- Holds a spring leaf off an arm so that the top of a finger bar can slide between them, and stops that bar at the inner end of its travel.
- Measure x outward from the swing axis, and depth downward from the arm's level leg.
- Arm and leaf are joined by two 3.2 mm rivets at x = 21 and 33, 8 mm down, which pass through this part.
- The bar is 2 mm thick. Its narrow top must stop with its edge at x = 37.
- The bar's wider shoulders pass below, 15.5 mm down, and can lift by 3 mm.
- The yoke's edge is at x = 15.
- Loads: light knocks from the sliding bar, and the clamping of the rivets.
- 60 a year, used indoors.

A 2 mm bar needs a little air on both faces, so the packing is 2.5 mm thick and leaves 0.25 mm each side. Its outer end is the stop, at x = 37. The inner end stays 0.5 mm off the yoke, at x = 15.5.

Height is set by the shoulders. Lifted, they come to 12.5 mm down. The lower edge therefore sits 3.5 mm below the rivets, at 11.5 mm, and clears them by 1 mm. Above the rivets there is room for a fuller 5 mm rim.

Acetal takes the bar's knocks quietly, and doesn't mark it as a metal block would. The piece is flat, so it is laser cut from 2.5 mm sheet with both holes in the same cut, and its corners have a 1 mm radius.

The part in CadQuery (millimetres):

```python
"""Latch packing. Sets the latch off the upper arm, and is the bar's upper inner stop.
x runs outward from the swing axis, and y upward from the rivets' line, 8 below the arm's level leg."""

import cadquery as cq

RIVET_HOLE = 3.3
SLOT = 2.5  # thickness of the packing
LATCH_RIVETS = (21, 33)
LATCH_X0 = 15.5
LATCH_ROOT = 37
PACKING_RIM, PACKING_LAND = 5, 3.5  # from the rivets' line to the upper edge, and to the lower edge, above the bar's shoulders

packing = (
    cq.Workplane("XY")
    .box(LATCH_ROOT - LATCH_X0, PACKING_LAND + PACKING_RIM, SLOT, centered=False)
    .translate((LATCH_X0, -PACKING_LAND, 0))
    .edges("|Z")
    .fillet(1)
)
rivet_holes = (
    cq.Workplane("XY")
    .pushPoints([(x, 0) for x in LATCH_RIVETS])
    .circle(RIVET_HOLE / 2)
    .extrude(SLOT)
)

result = packing.cut(rivet_holes)
```
